Please design the sheet for the stator core of an eight-pole servo motor. The core is 53.5 mm long between two cast shields and is also the motor's outer wall there. At each end four round sheets, 184 mm across, carry it on into the shield and centre it; they get the same bore, slots and interlocks as this sheet.

All positions are from the axis. The magnet rotor is 118.6 mm across and needs 0.7 mm of air; it puts about 0.8 T into the gap. The winding has 36 coil sides, each of 44 wires of 1 mm, with 0.25 mm liners, drawn in from the bore. The shields are 192 mm square with corners notched to 127 mm flats; draft brings the front one's sides in to 95.66 mm at the seam, and the core mustn't stand proud. Four M10 tie screws pass at 59° on a 202 mm circle, and a 5 mm earthing pin at (91, 58.5).

Field frequency reaches 200 Hz. Sheets must hold together before the resin. We use about 1.28 million a year.

More than a million sheets a year means stamping, from 0.5 mm M400-50A, with every feature cut in the strip.

The bore is 120 mm, which gives the 0.7 mm of air. Teeth are parallel and 5 mm wide. Their pitch at the bore is 10.5 mm, so 0.8 T in the gap becomes 0.8 × 10.5 / 5 = 1.7 T in the tooth, near the useful limit. Each slot offers about 92 mm² for 35 mm² of copper, and its 2.6 mm mouth lets the 1 mm wires in.

The outline sits 0.6 mm inside the 192 mm square, at 95.4 mm, so it stays behind the shields' edges. The iron behind the slots is at least 19 mm deep, more than the flux needs, because the square outline sets it.

Four half-sheared pegs, 3 mm across and 0.25 mm high, press into the next sheet. They hold the pack and connect the sheets electrically.

The model, in build123d:

```python
"""Stator lamination."""

from math import cos, radians, sin, tan
from build123d import *

FRAME = 192
BODY_FLAT, NOTCH_R, EDGE_R = 127, 12, 4
TIE_PCD = 202
TIE_ANGLE = 59
TIE_HOLE_D = 11
EARTH_PIN = (91, 58.5)
EARTH_PIN_D = 5
SHEET_T = 0.5
STACK_INSET = 0.6
INTERLOCK_PCD, INTERLOCK_D, INTERLOCK_H = 174, 3, 0.25
BORE_D, SLOTS, TOOTH_W, SLOT_MOUTH, SLOT_IN, SLOT_OUT = 120, 36, 5, 2.6, 61.8, 75
BASE = (Align.CENTER, Align.CENTER, Align.MIN)


def polar(r, angle):
    return r * cos(radians(angle)), r * sin(radians(angle))


def circle_of(pcd, count, angle):
    return [polar(pcd / 2, angle + k * 360 / count) for k in range(count)]


def spots_at(spots, z):
    return [(x, y, z) for x, y in spots]


def rounded(corners, plane=Plane.XY):
    """A closed outline through corners (u, v), or (u, v, radius) where it is rounded."""
    with BuildSketch(plane) as outline:
        Polygon(*[c[:2] for c in corners], align=None)
        for u, v, radius in (c for c in corners if len(c) == 3):
            fillet(outline.vertices().sort_by_distance((u, v, 0))[0], radius)
    return outline.sketch


def four_times(quarter):
    """The corners of a quarter, repeated round the axis."""
    return [(c * x - s * y, s * x + c * y, *r) for c, s in ((1, 0), (0, 1), (-1, 0), (0, -1)) for x, y, *r in quarter]


def inset(corners, depth):
    """Rounded corners, counter-clockwise, moved inward by depth."""
    points, moved = [Vector(*c[:2]) for c in corners], []
    for k, corner in enumerate(corners):
        before, after = (points[k] - points[k - 1]).normalized(), (points[(k + 1) % len(points)] - points[k]).normalized()
        p = points[k] + Vector(0, 0, 1).cross(before + after) * depth / (1 + before.dot(after))
        moved.append((p.X, p.Y, corner[2] - depth * (1 if before.cross(after).Z > 0 else -1)))
    return moved


def lobed(side, flat, crease, edge_r, crease_r):
    return four_times([(side, flat, edge_r), (crease, crease, crease_r), (flat, side, edge_r)])


TIE_HOLES = circle_of(TIE_PCD, 4, TIE_ANGLE)
INTERLOCKS = circle_of(INTERLOCK_PCD, 4, 0)
BODY_OUTLINE = lobed(FRAME / 2, BODY_FLAT / 2, BODY_FLAT / 2, EDGE_R, NOTCH_R)


def slot_half(x, inset=0):
    """Half the width of a slot between parallel teeth, at x from the axis."""
    return x * tan(radians(180 / SLOTS)) - TOOTH_W / 2 - inset


def slot_corners():
    half = [(BORE_D / 2 - 1, -SLOT_MOUTH / 2), (SLOT_IN - 0.8, -SLOT_MOUTH / 2), (SLOT_IN, -slot_half(SLOT_IN) + 0.6), (SLOT_IN, -slot_half(SLOT_IN)), (SLOT_OUT, -slot_half(SLOT_OUT), 2)]
    return half + [(x, -y, *r) for x, y, *r in half[::-1]]


def stator_sheet(outline):
    """Four half-sheared pegs press into the next sheet's pits: they hold the pack, and earth each sheet through the next."""
    with BuildPart() as sheet:
        with BuildSketch():
            add(outline)
            Circle(BORE_D / 2, mode=Mode.SUBTRACT)
            with PolarLocations(0, SLOTS):
                add(rounded(slot_corners()), mode=Mode.SUBTRACT)
        extrude(amount=SHEET_T)
        with Locations(*spots_at(INTERLOCKS, SHEET_T)):
            Cylinder(INTERLOCK_D / 2, INTERLOCK_H, align=BASE)
        with Locations(*INTERLOCKS):
            Cylinder(INTERLOCK_D / 2, INTERLOCK_H, align=BASE, mode=Mode.SUBTRACT)
    return sheet.part


with BuildSketch() as outline:
    add(rounded(inset(BODY_OUTLINE, STACK_INSET)))
    with Locations(*TIE_HOLES):
        Circle(TIE_HOLE_D / 2, mode=Mode.SUBTRACT)
    with Locations(EARTH_PIN):
        Circle(EARTH_PIN_D / 2, mode=Mode.SUBTRACT)

result = stator_sheet(outline.sketch)
```
